Design the part that closes the top of a muffle furnace's inner casing, above the fibre lining. In mm: x from centre, y back from the cabinet's front, z above the chamber's axis.

- Lining: top at z 155. For a change of heaters its boards are drawn out to the rear, so nothing may hang below that level
- Casing sides: inner faces at x ±165.5. Their lips lie over this part from z 157 and reach in to x ±147; the corner under each lip has a radius of 1.5
- Mouth frame: back face at y 23.5
- Removable casing back: front face at y 410, top edge at z 172.5, screws at x ±112, z 166
- The lining carries its own weight
- Temperature 160 °C; the cabinet's top, 51 higher, may reach 65 °C
- 400 a year

This sheet has to close the casing and give the removable back something to screw to, without getting in the way of the boards.

It is 1.5 mm galvanised steel, laser-cut and bent. I leave the zinc bright, because it radiates less heat to the cabinet's top than paint would.

The sheet lies 0.5 mm above the lining and under the lips of the casing sides, where it is spot-welded. It is 328 mm wide, 1.5 mm short of each side wall, so its edges stay clear of the radius under the lips.

The rear edge turns up by 17 mm and carries two 2.8 mm holes for the back's tapping screws. Turned down, it would block the boards. This flange is 291 mm wide and stands between the lips with 1.5 mm to spare at each end. The front edge is plain and meets the mouth frame.

The model, in FreeCAD:

```python
"""Casing roof."""

import math

import FreeCAD as App
import Part
from FreeCAD import Vector

BACK = Vector(0, 1, 0)
BOTH = (-1, 1)

T, R = 1.5, 1.5  # thickness, inner bend radius
BEND = T + R
PILOT = 2.8
FRAME_Y = 22
END_Y = 320
LINING_X, LINING_Z, LINING_PLAY = 165, 155, 0.5  # half sizes
CASE_X, ROOF_Z = LINING_X + LINING_PLAY, LINING_Z + LINING_PLAY  # inside the casing
HEARTH_T = 40
REAR_T = 50
HOT_Y = END_Y + HEARTH_T
CASE_Y = HOT_Y + REAR_T
CASE_LIP = 20
CASE_RIM = 17
BACK_SCREWS = [Vector(s * 112, CASE_Y + T, ROOF_Z + 10.5) for s in BOTH]


def holes(shape, places, d, depth=12):
    return shape.cut([Part.makeCylinder(d / 2, depth, p, -BACK) for p in places])


def flange(x, y, z, width, flat):
    """Bends a flange up from the back edge of a sheet, centred on (x, y, z) on the outer face."""
    left = x - width / 2
    axis_z = z + BEND
    top = axis_z + flat
    c = math.sqrt(0.5)

    outer_start = Vector(left, y, z)
    outer_mid = Vector(left, y + BEND * c, axis_z - BEND * c)
    outer_end = Vector(left, y + BEND, axis_z)
    inner_start = Vector(left, y + R, axis_z)
    inner_mid = Vector(left, y + R * c, axis_z - R * c)
    inner_end = Vector(left, y, z + T)
    outer_top = Vector(left, y + BEND, top)
    inner_top = Vector(left, y + R, top)

    profile = Part.Wire([
        Part.Arc(outer_start, outer_mid, outer_end).toShape(),
        Part.makeLine(outer_end, outer_top),
        Part.makeLine(outer_top, inner_top),
        Part.makeLine(inner_top, inner_start),
        Part.Arc(inner_start, inner_mid, inner_end).toShape(),
        Part.makeLine(inner_end, outer_start),
    ])
    return Part.Face(profile).extrude(Vector(width, 0, 0))


roof = Part.makeBox(
    2 * (CASE_X - R), CASE_Y - BEND - FRAME_Y - T, T,
    Vector(R - CASE_X, FRAME_Y + T, ROOF_Z),
)
roof = roof.fuse(flange(0, CASE_Y - BEND, ROOF_Z, 2 * (CASE_X - CASE_LIP), CASE_RIM - BEND))
roof = holes(roof.removeSplitter(), BACK_SCREWS, PILOT)

result = roof
Part.show(result)
```
